Please design the seal under the lid of a robot's connection box. The box is full of air at up to 60 kPa, and stands in a paint booth where thinner is splashed about.

Take the middle of the box's opening as datum. The opening is 80 x 192 mm with 10 mm corner radii. The flat, milled rim round it and the flat lid both measure 110 x 224 mm with 8 mm corners. Eight M5 screws join them, at 47 mm to either side and at 35 and 104 mm to either end. Screw lengths are worked out for a joint that closes to 0.8 mm. The lid comes off for service, and the seal should stay in one piece when it does. 400 robots a year, one each.

Thinner decides the material: FKM withstands hydrocarbons, but ketones and esters swell it, so the booth's own thinner must be tried on it. Sheet of 1 mm, closed to 0.8 mm, is squeezed by a fifth.

The gasket covers the whole rim, so it is a frame 15 mm wide along the sides and 16 mm at the ends. The screws pass through it and hold it in place. Their holes are 5.5 mm, which leaves at least 4.2 mm of rubber toward the opening and 5.2 mm toward the outside.

It is one closed frame, as a frame made from strips would have four joints that could leak. A steel-rule die cuts outline, opening and all eight holes in one stroke, and at 400 a year such a die is cheap enough to keep for this one shape.

The part in OpenSCAD (millimetres):

```openscad
// Box gasket.

$fn = 96;

GASKET_SHEET = 1;  // free
CLEAR = 5.5;  // M5
BOX_LID = [110, 224, 8];  // length, width, corner radius
BOX_OPENING = [80, 192, 10];
BOX_LID_SCREWS = concat(corners(47, 104), corners(47, 35));

function corners(u, v) = [[u, v], [-u, v], [-u, -v], [u, -v]];

module oblong(length, width, r) {
    hull()
        for (p = corners(length / 2 - r, width / 2 - r))
            translate(p) circle(r);
}

// A piece cut from sheet, with the holes for its screws.
module flat_piece(outline, thick, points, opening) {
    linear_extrude(thick)
        difference() {
            oblong(outline[0], outline[1], outline[2]);
            oblong(opening[0], opening[1], opening[2]);
            for (p = points)
                translate(p) circle(d = CLEAR);
        }
}

flat_piece(BOX_LID, GASKET_SHEET, BOX_LID_SCREWS, BOX_OPENING);
```
